- Holds a spinning mortar head on top of its post.
- Head: a horizontal drum 115 mm across, about 15 kg with its spinner, turning at 4,000 to 5,000 rpm (67 to 83 Hz) at work. The head must not rock at those frequencies.
- Post: 30 mm square steel bar, upright. Its top lies 80 mm below the drum's axis. Pinned in its socket, it stands 28 to 153 mm out, in steps of 25.
- The drum has four M8 tapped holes, 60 degrees to either side of its lowest line, 27 and 45 mm behind the post's middle, away from the spinner.
- When the head is lowered fully, this part's weld, a fillet of 8 mm all round the post, rests on the post's 36 mm square socket.
- The drum is taken off for bench work, so it must come away from the post.
- Mortar splashes and daily washing. 25 a year.

A round drum sits without play in a vee, so I bend a plate into a trough whose two arms touch the drum exactly where its tapped holes are. Each arm rises at 60 degrees, square to its bolts, and the bolts pull the drum straight into the vee.

Stiffness decides the thickness: 10 mm mild steel. With the post up to 103 mm out of its socket, I estimate that the head then rocks at 85 Hz or more, which is only just over its work; a shake test must confirm it. Raised further, it misses. At 153 mm the bar gives 3,500 N/mm at the drum's axis, on which 15 kg rock sideways at 77 Hz at most; at 128 mm the head's length brings it to about 80 Hz fore and aft. A thicker cradle can't mend that, and the brief sets both the bar and its heights, so I put the choice to the lead engineer. Either the post is made without its two lowest pin holes, 30 and 55 mm from its foot, which set those two heights, and larger pipes take longer legs; or the post and its socket are made thicker. I advise the first, which leaves this cradle as it is. Until that is settled, the head must not run with the post more than 103 mm out. The plate is laser-cut, bent to a 16 mm inner radius, drilled, and welded to the post before plating.

It is 82 mm long. The front edge stands 25 mm ahead of the post's middle, which leaves a 10 mm land for the weld in front of the bar. The other end runs 12 mm past the rear bolts. The floor lies 12.5 mm under the drum. Holes of 10 mm for the M8 bolts forgive the errors of bending. The arms' free corners have 5 mm radii.

The model, in FreeCAD:

```python
"""Cradle. A vee that the drum is bolted into; its front edge is y = 0."""

import math
import FreeCAD as App
import Part
from FreeCAD import Vector

SOCKET_W = 36
CRADLE_T, CRADLE_L, CRADLE_ANGLE, CRADLE_BEND_R, CRADLE_CORNER_R = 10, 82, 60, 16, 5
CRADLE_DEPTH, CRADLE_ARM = 70, 60  # floor under the spin axis; arm from the floor's corner
CRADLE_AHEAD = 25  # its front edge from the post's middle, with a land for the weld round the post
CRADLE_BOLTS = (14, -4)  # towards the spinner from the middle of the drum's motor, which lies 41 behind the post's middle
CRADLE_BOLT_HOLE = 10
MOTOR_Y = 23
DRUM_D = 115
HEAD_POST_Y = -SOCKET_W / 2
CRADLE_Y = HEAD_POST_Y - CRADLE_AHEAD
CRADLE_ANGLES = (270 - CRADLE_ANGLE, 270 + CRADLE_ANGLE)
CRADLE_CORNER = (DRUM_D / 2 - CRADLE_DEPTH * math.cos(math.radians(CRADLE_ANGLE))) / math.sin(math.radians(CRADLE_ANGLE))
CRADLE_HOLES = [MOTOR_Y - z - CRADLE_Y for z in CRADLE_BOLTS]


def trough(half, arms, thickness, radius):
    """The section of a strip with its left and right ends (arm, angle) bent up: underside on z = 0, half and arm measured inside, to the sharp corner."""
    sides, inside, underside = [], [], []
    for side, (arm, angle) in zip((-1, 1), arms):
        a = math.radians(angle)

        def bend(x, z, r):
            """Start, middle and end of the arc that rounds the corner at x, z, from the floor to the arm."""
            t = r * math.tan(a / 2)
            return [
                Vector(side * (x - t), 0, z),
                Vector(side * (x - t + r * math.sin(a / 2)), 0, z + r - r * math.cos(a / 2)),
                Vector(side * (x + t * math.cos(a)), 0, z + t * math.sin(a)),
            ]

        x, z = half + arm * math.cos(a), thickness + arm * math.sin(a)
        inner_tip = Vector(side * x, 0, z)
        outer_tip = Vector(side * (x + thickness * math.sin(a)), 0, z - thickness * math.cos(a))
        inner = bend(half, thickness, radius)
        outer = bend(half + thickness * math.tan(a / 2), 0, radius + thickness)
        sides.append([
            Part.Arc(*inner).toShape(),
            Part.LineSegment(inner[2], inner_tip).toShape(),
            Part.LineSegment(inner_tip, outer_tip).toShape(),
            Part.LineSegment(outer_tip, outer[2]).toShape(),
            Part.Arc(*outer).toShape(),
        ])
        inside.append(inner[0])
        underside.append(outer[0])
    bottom = Part.LineSegment(*underside).toShape()
    top = Part.LineSegment(*inside).toShape()
    return Part.Face(Part.Wire(sides[0] + [bottom] + sides[1][::-1] + [top]))


cradle = trough(CRADLE_CORNER, [(CRADLE_ARM, CRADLE_ANGLE)] * 2, CRADLE_T, CRADLE_BEND_R).extrude(Vector(0, CRADLE_L, 0))
corners = [e for e in cradle.Edges if abs(e.Length - CRADLE_T) < 1e-3 and e.CenterOfMass.z > CRADLE_ARM / 2]
cradle = cradle.makeFillet(CRADLE_CORNER_R, corners)

holes = []
for angle in CRADLE_ANGLES:
    outward = Vector(math.cos(math.radians(angle)), 0, math.sin(math.radians(angle)))
    for y in CRADLE_HOLES:
        start = Vector(0, y, CRADLE_T + CRADLE_DEPTH) + outward * (DRUM_D / 2 - CRADLE_T)
        holes.append(Part.makeCylinder(CRADLE_BOLT_HOLE / 2, 3 * CRADLE_T, start, outward))
cradle = cradle.cut(holes)

result = cradle
Part.show(result)
```
